- Job: the lower jawbone of a dental practice model. It carries fourteen removable teeth and a soft gum, and stops a probe.
- Datum: mounting face z = 0, rear face y = 0, midline x = 0, in mm.
- Crown centres at (±2.8, −53.4), (±8.5, −51.9), (±14.4, −48.8), (±19.2, −43.4), (±22.2, −36.9), (±23.7, −27.9), (±24.7, −17.1). Roots end in six-sided pegs at z 11.4 to 12.7, necks at 23 to 25.
- Incisors lean forward 16°, canines 11°, back teeth 4° toward the cheek.
- M2 x 8 screws from below, heads 4 mm across, 5 mm in the root.
- Bone 2 to 7 mm below the necks.
- M6 insert, 8.5 mm across and 6 long, at y −20.5. Two M4 inserts, 5 mm across and 6 long, in the rear face at x ±14.5, z 5.5.
- 20 N on any tooth, any direction.
- 6,000 a year; moulds open along z only.

The base must be hard under a probe and hold each root firmly, so I compression mould it in melamine round the three inserts. The slab is 10.5 mm thick with 1° of draft, except on the rear face, which stays square for the bracket.

A ridge rises to z = 22.5, and its crest follows the bone levels. Each socket copies its root's six-sided peg with 0.1 mm play a side, and its 3 mm floor leaves 5 mm of an 8 mm screw for the root.

The back sockets taper 5° on the tongue side. Less the 4° lean, that leaves 1° of draft, so they can be moulded. The six front sockets lean too far for the mould; they are straight and milled afterwards. The 2.2 mm screw holes are drilled.

A trough 8.3 mm deep hides the screw heads, each on a flat seat square to its screw.

CAD program (CadQuery, mm):

```python
"""Lower base. The back sockets are moulded; the front ones and the screw holes are cut afterwards."""

from math import cos, pi, radians, sin, tan
import cadquery as cq

HEIGHT = 64  # both jaws, closed
SLAB, DRAFT, CORNER_R, EDGE_R = 10.5, 1, 1.5, 0.6
LOWER_SIDE = [(33, 0), (39.5, -14.3), (26.5, -47.5), (0, -57.5)]
TROUGH_DEPTH = 8.3
TROUGH = [  # half of it, from the front round to the back: (rim, floor)
    ((0, -47.4), (0, -45.3)), ((8, -46.5), (7.5, -44.3)), ((15.5, -44), (14.5, -42)),
    ((22, -40.5), (20, -39)), ((25.7, -35.8), (22.7, -34.5)), ((28.2, -27), (23.7, -27)),
    ((29.6, -17), (24.8, -19)), ((29.4, -11), (24.8, -15)), ((27, -8.1), (24, -13.3)),
    ((23, -7.6), (23, -13)), ((19, -8.4), (22, -13.4)), ((16.7, -11.5), (21.1, -15.2)),
    ((15.3, -18), (20.1, -20)), ((13.7, -25.8), (18, -28)), ((10.3, -29.3), (14.5, -35)),
    ((5, -30.5), (7.5, -38.5)), ((0, -30.8), (0, -39.5))]
TROUGH_WALL = [(0, -0.05), (0.07, 0.05), (0.35, 0.2), (0.7, 0.43), (0.92, 0.73), (1, 1)]  # shares: depth, rim to floor
LOWER_TROUGH_SHIFT = -4
ARCH = [  # half the crest of the gum: x, y, turn, reach of the roots toward the lip and the tongue, slope behind them
    (0, -51.3, 0, 2.4, 7.5, 0.6), (8.2, -49.9, 20, 2.7, 7.2, 0.6), (16, -45.2, 46, 4, 6, 0.6),
    (21.6, -36.7, 70, 4.4, 4.8, 0.5), (23.4, -26.5, 83, 5, 5.2, 0.2), (24.4, -17, 85, 5, 5.1, 0)]
HEEL, HEEL_CORNERS = 4.6, (0.8, 0.2)  # the arch runs on behind the last molar
RIDGE = [(SLAB, 1, 1.6), (15, 1, 1.2), (20, 1, 0.6), (22.5, 0.88, 0.2)]  # height, share of the reach, margin beyond it
CREST_REACH = 12  # of the cut that gives the bone its crest
TEETH = {  # crown, length, middle, turn, screws
    # The lower teeth stand evenly; those without screws here take the lean below
    "Lower central incisor": (9, 22, (2.8, -53.4, 28.2), 6, None),
    "Lower lateral incisor": (9.5, 22, (8.5, -51.9, 28.1), 18, None),
    "Lower canine": (10, 22, (14.4, -48.8, 28.1), 38, [(13.4, -44.9), (-13.4, -44.9)]),
    "Lower first premolar": (8, 19.5, (19.2, -43.4, 28.2), 58, None),
    "Lower second premolar": (7.5, 19.5, (22.2, -36.9, 28.3), 72, None),
    "Lower first molar": (7.5, 19.5, (23.7, -27.9, 28.1), 83, None),
    "Lower second molar": (7, 20, (24.7, -17.1, 28.6), 85, None),
}
LOWER_FRONT_LEAN, LOWER_BACK_LEAN = 16, 4  # of the incisors forward, of the back teeth toward the cheek
STRAIGHT = (0, 0, 0)
ROOTS = {  # width, lip, tongue, corner, length, taper, bone
    "Lower central incisor": (4, 2.2, 2.3, 1.2, 9.5, STRAIGHT, (4.5, 4.5)),
    "Lower lateral incisor": (4.1, 2.3, 2.4, 1.2, 9.5, STRAIGHT, (4.5, 4)),
    "Lower canine": (4.2, 2.6, 2.7, 1.2, 9.5, STRAIGHT, (5, 4)),
    "Lower first premolar": (4, 2.4, 2.1, 1.3, 10, (2, 1, 5), (4, 3)),
    "Lower second premolar": (4.2, 2.6, 2.2, 1.3, 10.5, (2, 1, 5), (5, 2)),
    "Lower first molar": (6.6, 3.6, 3.1, 1.8, 10.5, (2, 1, 5), (7, 3)),
    "Lower second molar": (6.3, 3.5, 3, 1.8, 10.5, (2, 1, 5), (6, 4)),
}
PEG_LIP, PEG_TONGUE = 0.95, 0.72  # shares of the peg's width at its corners
FORK, FORK_REACH = [(-1, 2.2, 2), (7.5, 1.2, 2.2), (9, 0.6, 3), (9.5, 0.3, 4.5)], 5.5
GIRTH = 0.5  # the crown's middle, and a back tooth's widest ring
FULLNESS = 0.68  # of a tooth's section; 0.55 would be an ellipse
SOCKET_PLAY, SOCKET_FLOOR = 0.1, 3  # the play on each side of a moulded peg
SCREW_LEVEL, SEAT_D, SCREW_HOLE = 8, 4.6, 2.2  # the level of the heads under the mounting face
INSERT_Y, INSERT_D, INSERT_L, INSERT_THREAD = -20.5, 8.5, 6, 6  # M6 x 1, for a manikin's mounting screw
SERRATIONS, SERRATION_DEPTH = 28, 0.4
INSERT_MOUTH = 6.5
GROOVE_D, GROOVE_W, TIP_ROOM = 7.3, 1.5, 1
REAR_X = 14.5
REAR_Z = 5.5
REAR_INSERT_D, REAR_INSERT_L, REAR_THREAD = 5, 6, 4


def lipward(turn):
    """The level direction toward the lip, at a turn along the arch."""
    return cq.Vector(sin(radians(turn)), -cos(radians(turn)), 0)


def ring(z, side, reach):
    """A rounded oval."""
    quarter = [(1, 0), (1, FULLNESS), (FULLNESS, 1), (0, 1)]
    edges = []
    for x, y in ((side, reach), (-side, reach), (-side, -reach), (side, -reach)):
        poles = [cq.Vector(x * a, y * b, z) for a, b in quarter]
        edges.append(cq.Edge.makeBezier(poles if x * y > 0 else poles[::-1]))
    return cq.Wire.assembleEdges(edges)


def peg_ring(name, z, play=0):
    """The section of a root's peg: six flats, and round corners."""
    width, lip, tongue, corner, _, tapers, _ = ROOTS[name]
    side, lip, tongue = [reach + z * tan(radians(taper)) + play for reach, taper in zip((width / 2, lip, tongue), tapers)]
    at_lip = side - (1 - PEG_LIP) * width / 2
    at_tongue = side - (1 - PEG_TONGUE) * width / 2
    outline = cq.Wire.makePolygon(
        [cq.Vector(x, y, z) for x, y in (
            (side, 0), (at_tongue, tongue), (-at_tongue, tongue),
            (-side, 0), (-at_lip, -lip), (at_lip, -lip))],
        close=True)
    return outline.fillet2D(corner + play, [v for v in outline.Vertices() if abs(v.Y) > 0.01])


def loop(points):
    """A smooth closed curve through the points, in four stretches."""
    count, p = len(points), [cq.Vector(point) for point in points] * 2
    ends = [round(k * count / 4) for k in range(5)]
    ways = {k: ((p[k + 1] - p[k - 1]) * 8 - (p[k + 2] - p[k - 2])) * (1 / 12) for k in ends}
    return cq.Wire.assembleEdges([
        cq.Edge.makeSpline(p[a:b + 1], tangents=[ways[a], ways[b]], parameters=list(range(b - a + 1)), scale=False)
        for a, b in zip(ends, ends[1:])])


def furrows(name, play=0):
    """The furcation: a lower molar's roots part on the cheek side and on the tongue side."""
    if not name.endswith(" molar"):
        return []
    furrow = cq.Solid.makeLoft([ring(z - play, half - play, FORK_REACH - floor - play) for z, half, floor in FORK], True)
    lean = cq.Location((0, 0, 0), (1, 0, 0), -LOWER_BACK_LEAN)
    cheek = furrow.moved(cq.Location((0, -FORK_REACH, 0)))
    tongue = furrow.moved(lean * cq.Location((0, FORK_REACH, 0)))
    return [cheek, tongue]


def tooth_planes(name):
    """The floors of a tooth's two sockets, with z along its axis."""
    crown, length, (x, y, z), turn, screws = TEETH[name]
    taper = ROOTS[name][5]
    planes = []
    for k, side in enumerate((1, -1)):
        middle = cq.Vector(side * x, y, z)
        lip = lipward(side * turn)
        if screws:
            axis = (middle - cq.Vector(*screws[k], SCREW_LEVEL)).normalized()
        elif taper == STRAIGHT:
            axis = cq.Vector(0, -sin(radians(LOWER_FRONT_LEAN)), cos(radians(LOWER_FRONT_LEAN)))
        else:
            axis = (cq.Vector(0, 0, 1) + lip * tan(radians(LOWER_BACK_LEAN))).normalized()
        planes.append(cq.Plane(middle - axis * (length - (1 - GIRTH) * crown), axis.cross(lip), axis))
    return planes


def sockets():
    """(name, plane) of the jaw's teeth, along the arch from -x to +x."""
    names = list(TEETH)
    return [(name, tooth_planes(name)[1]) for name in names[::-1]] + [(name, tooth_planes(name)[0]) for name in names]


def socket(name, plane):
    """The root's own peg with a little play, which backs the tooth all round and keeps it from turning. The floor is its stop."""
    length = ROOTS[name][4]
    room = cq.Solid.makeLoft([peg_ring(name, z, SOCKET_PLAY) for z in (0, length + 1)], True)
    for furrow in furrows(name, SOCKET_PLAY):
        room = room.cut(furrow)
    return room.moved(plane.location)


def seat(plane):
    """The recess for a screw's head: square to the screw, and open both along it and along the mould's pull."""
    floor, up = plane.origin - plane.zDir * SOCKET_FLOOR, cq.Vector(0, 0, 1)
    axis, flare = (up + plane.zDir).normalized(), tan(up.getAngle(plane.zDir) / 2 + radians(DRAFT))
    cone = cq.Solid.makeCone(SEAT_D / 2 - flare, SEAT_D / 2 + flare * SLAB, 1 + SLAB, floor + axis, axis * -1)
    return cone.cut(cq.Solid.makeCylinder(SEAT_D, SEAT_D, floor, plane.zDir))


def screw_hole(plane):
    """The hole through a socket's floor."""
    start = plane.origin - plane.zDir * (SOCKET_FLOOR + 0.5)
    return cq.Solid.makeCylinder(SCREW_HOLE / 2, SOCKET_FLOOR + 1, start, plane.zDir)


def horseshoe(levels):
    """A smooth bank along the arch that closes in on its crest as it rises."""
    outlines = []
    for z, share, margin in levels:
        outer, inner = [], []
        for x, y, turn, lip, tongue, slope in ARCH:
            out = lipward(turn)
            outer.append(cq.Vector(x, y, z) + out * (share * lip + margin))
            inner.append(cq.Vector(x, y + slope * margin, z) - out * (share * tongue + margin))
        heel = [outer[-1] * k + inner[-1] * (1 - k) + cq.Vector(0, HEEL + margin, 0) for k in HEEL_CORNERS]
        half = outer + heel + inner[::-1]
        outlines.append(loop(half + [cq.Vector(-p.x, p.y, z) for p in half[-2:0:-1]]))
    return cq.Solid.makeLoft(outlines)


def ridge():
    """The bone. Its crest rises and falls from tooth to tooth, and is the floor of the pockets."""
    crests = []
    for name, plane in sockets():
        crown, length = TEETH[name][:2]
        bone = ROOTS[name][6]
        middle = plane.origin + plane.zDir * (length - crown - bone[plane.origin.x < 0])
        crests.append([middle + plane.yDir * (way * CREST_REACH) for way in (-1, 1)])
    first, last = ([end + cq.Vector(0, CREST_REACH, 0) for end in crests[k]] for k in (0, -1))
    above = [
        cq.Wire.makePolygon([a, b, cq.Vector(b.x, b.y, HEIGHT / 2), cq.Vector(a.x, a.y, HEIGHT / 2)], close=True)
        for a, b in (first, *crests, last)]
    return cq.Workplane(obj=horseshoe(RIDGE)).cut(cq.Solid.makeLoft(above, True))


def trough():
    outlines = []
    for depth, share in TROUGH_WALL:
        half = [cq.Vector(*rim, 0) * (1 - share) + cq.Vector(*floor, 0) * share for rim, floor in TROUGH]
        other = [cq.Vector(-p.x, p.y, 0) for p in half]
        shift = cq.Vector(0, LOWER_TROUGH_SHIFT, depth * TROUGH_DEPTH)
        outlines.append(loop([p + shift for p in half + other[-2:0:-1]]))
    return cq.Solid.makeLoft(outlines)


SERRATED = [
    ((INSERT_D / 2 - k % 2 * SERRATION_DEPTH) * cos(k * pi / SERRATIONS),
     (INSERT_D / 2 - k % 2 * SERRATION_DEPTH) * sin(k * pi / SERRATIONS))
    for k in range(2 * SERRATIONS)]
REAR_PLACES = [(side * REAR_X, REAR_Z) for side in (1, -1)]


def make_mounting_insert():
    groove = (
        cq.Workplane("XY", origin=(0, 0, INSERT_L / 2))
        .circle(INSERT_D)
        .circle(GROOVE_D / 2)
        .extrude(GROOVE_W / 2, both=True)
    )
    return cq.Workplane("XY").polyline(SERRATED).close().extrude(INSERT_L).cut(groove)


side = LOWER_SIDE
other = [(-x, y) for x, y in side]
outline = cq.Workplane("XY").polyline(side[2::-1] + other[:3]).threePointArc(side[3], side[2]).wire().val()
plan = cq.Sketch().face(outline).vertices("not >Y").fillet(CORNER_R)

base = (
    cq.Workplane("XY")
    .placeSketch(plan)
    .extrude(SLAB, taper=-DRAFT)
    # the bracket's seat has no draft
    .cut(cq.Workplane("XY").box(100, 10, 100, centered=(True, False, True)))
)
base = base.faces("<Z").edges("not >Y").fillet(EDGE_R)

base = (
    base
    .cut(make_mounting_insert().translate((0, INSERT_Y, 0)))
    .cut(cq.Workplane("XY", origin=(0, INSERT_Y, 0)).circle(INSERT_MOUTH / 2).extrude(INSERT_L / 2))
    .cut(cq.Workplane("XY", origin=(0, INSERT_Y, 0)).circle(INSERT_THREAD / 2).extrude(INSERT_L + TIP_ROOM))
    .cut(cq.Workplane("XZ").pushPoints(REAR_PLACES).circle(REAR_INSERT_D / 2).extrude(REAR_INSERT_L))
    .cut(cq.Workplane("XZ").pushPoints(REAR_PLACES).circle(REAR_THREAD / 2).extrude(REAR_INSERT_L + TIP_ROOM))
)

base = base.union(ridge()).cut(trough())

places = sockets()
body = base.val().cut(*[socket(name, plane) for name, plane in places])
body = body.cut(*[seat(plane) for _, plane in places])
body = body.cut(*[screw_hole(plane) for _, plane in places])

result = cq.Workplane(obj=body.clean())
```
